A motor housing at the end of a drone's arm is open below. Its lid closes it, cools the speed controller inside and carries a spray rod.

Datum: the rotor's axis at the housing's lower rim, x outward along the arm.

- Rim outline: x = -58 to 45, 58 mm wide, outer corners cut by 10 x 10 mm.
- Housing threads: M3 at x = -52 and 28, y = ±24.5.
- Controller: flat base 76 x 38 mm, centred at x = 2, resting on the lid. It sheds about 25 W in the hover.
- Spray rod: round flange 34 mm across, centred at x = 5, held by four M3 screws at 45 degrees on a 26 mm circle. It needs a flat seat.
- Water that runs down inside, at the arm's end of the housing, must drain.
- The rotor blows air down past the lid.
- 800 a year.

The lid has to be a heat path first, so it is milled from 6061-T6, 5 mm thick, with a flat inner face for the controller.

The fins are cut into that thickness: gaps 3 mm wide and 3 mm deep at 5 mm pitch leave 2 mm fins on a 2 mm floor. They cost no extra height. Ahead of and behind the rod they cross the full width.

Beside the rod's flange the gaps come in only from the edges, to 18.5 mm from the centreline. The middle therefore stays flat and 5 mm thick, which seats the 34 mm flange and gives its four M3 screws their full thread depth.

The outline follows the rim, with four 3.4 mm holes for the housing screws. Two 4 mm drains at x = -51, y = ±10 lie beyond the controller's end, so that water leaves without passing under it.

The part in build123d (millimetres):

```python
"""Finned lid."""

import math
from build123d import *

ARM_ANGLES = (-45, 45, 135, 225)  # the rod flange's four screws lie at these angles
CLEAR = {3: 3.4, 4: 4.5, 5: 5.5, 6: 6.6}  # clearance holes
MOUNT_FROM, MOUNT_TO, MOUNT_W, MOUNT_NOSE = -58, 45, 58, 10
LID_SCREWS = [(x, y) for x in (-52, 28) for y in (-24.5, 24.5)]
LID_T = 5
FIN_GAP = 3
FIN_H = 3
FIN_GAPS_X = (-45, -40, -35, -30, -25, -20, -15, 35, 40)
FIN_NOTCHES_X, FIN_NOTCH_Y = range(-10, 21, 5), 20  # the fins go on along both edges, beside the rod's flange
LID_DRAINS, LID_DRAIN_D = [(-51, y) for y in (-10, 10)], 4  # water that runs down inside leaves here, between the controller and the arm's end of the housing
ROD_X = 5
ROD_PCD = 26


def outline(points, plane=Plane.XY):
    with BuildSketch(plane) as sketch:
        Polygon(*points, align=None)
    return sketch.sketch


def polar(radius, angle, side=0):
    c, s = math.cos(math.radians(angle)), math.sin(math.radians(angle))
    return radius * c - side * s, radius * s + side * c


UP = (Align.CENTER, Align.CENTER, Align.MIN)
FLANGE_SCREWS = [polar(ROD_PCD / 2, a) for a in ARM_ANGLES]


def mount_plan():
    y = MOUNT_W / 2
    return outline([(MOUNT_FROM, -y), (MOUNT_TO - MOUNT_NOSE, -y), (MOUNT_TO, MOUNT_NOSE - y), (MOUNT_TO, y - MOUNT_NOSE), (MOUNT_TO - MOUNT_NOSE, y), (MOUNT_FROM, y)])


with BuildPart() as lid:
    extrude(mount_plan(), -LID_T)
    with Locations(*[(x, 0, -LID_T) for x in FIN_GAPS_X]):
        Box(FIN_GAP, MOUNT_W, FIN_H, align=UP, mode=Mode.SUBTRACT)
    with BuildSketch(Plane.XY.offset(-LID_T)):
        with Locations(*[(x, side * MOUNT_W / 2) for x in FIN_NOTCHES_X for side in (1, -1)]):
            SlotCenterToCenter(MOUNT_W - 2 * FIN_NOTCH_Y, FIN_GAP, rotation=90)
    extrude(amount=FIN_H, mode=Mode.SUBTRACT)
    with Locations(*LID_SCREWS):
        Hole(CLEAR[3] / 2)
    with Locations(*LID_DRAINS):
        Hole(LID_DRAIN_D / 2)
    with Locations(*[(ROD_X + x, y) for x, y in FLANGE_SCREWS]):
        Hole(1.5)

result = lid.part
```
